A scissor lift stands on four feet, one welded under each corner of its base frame. Dimensions run from the frame's outer corner, "across" and "along" the lift.
- Angles with 50 mm flanges lie on the foot along both outer edges.
- Two feet carry a pivot fork: two lugs 15 mm thick, centred 146.5 and 223.5 across, from 90 to 240 along. The arm between them reaches to 120 along.
- The other two support a roller track, the angle's 8 mm thick flange, loaded from 90 to 271 along, near the outer edge, by a roller 38 mm wide. An arm passes 4 mm above these feet, from 55 to 105 across.
- Load: 8 kN down on any foot.
- One M16 floor anchor per foot, with a 30 mm washer, reachable from above.
- Indoor concrete floor.
- 600 a year; one design for all corners is wanted.

The foot has to carry either a fork or a roller track, so its size comes from whichever reaches farther. The fork's inner lug ends 231 mm across; a width of 250 leaves 19 mm for its weld. The roller's path ends 271 mm along, and a length of 300 covers it.

The anchor needs a place that is free at both ends of the lift. At 185 across and 75 along, its washer lies between the angle's flange and the end of the fork's arm, and 65 mm clear of the other arm's path. An 18 mm hole gives the M16 anchor some room.

The foot is laser-cut from 10 mm S235, which welds easily. Spread evenly over 250 x 300 mm, 8 kN would press on the floor with only 0.11 MPa. The roller stands near the edge, though, and presses much harder below itself: through 18 mm of flange and foot its load spreads to about 36 mm along, which over its width of 38 mm makes 5.8 MPa. Ordinary C20/25 concrete is designed for about 11 MPa, so the floor bears it. The plate is flat and plain on both faces, so turning it over makes the opposite hand, and one cutting file serves all four corners.

The model, in OpenSCAD:

```openscad
// Base foot.

$fn = 96;

BASE_W = 1070;
BASE_L = 1880;
BASE_FOOT = [250, 300, 10];
BASE_ANCHOR = [350, 865];  // one anchor a foot, inboard of the outer arms' path
ANCHOR_HOLE = 18;

eps = 0.01;

// A rectangular plate with rounded corners.
module slab(w, h, t, radius) {
    linear_extrude(t)
        offset(r = radius)
            offset(delta = -radius)
                square([w, h]);
}

difference() {
    translate([0, 0, -BASE_FOOT.z / 2])
        slab(BASE_FOOT.x, BASE_FOOT.y, BASE_FOOT.z, 5);
    translate([BASE_W / 2 - BASE_ANCHOR.x, BASE_L / 2 - BASE_ANCHOR.y, 0])
        cylinder(h = BASE_FOOT.z + 2 * eps, d = ANCHOR_HOLE, center = true);
}
```
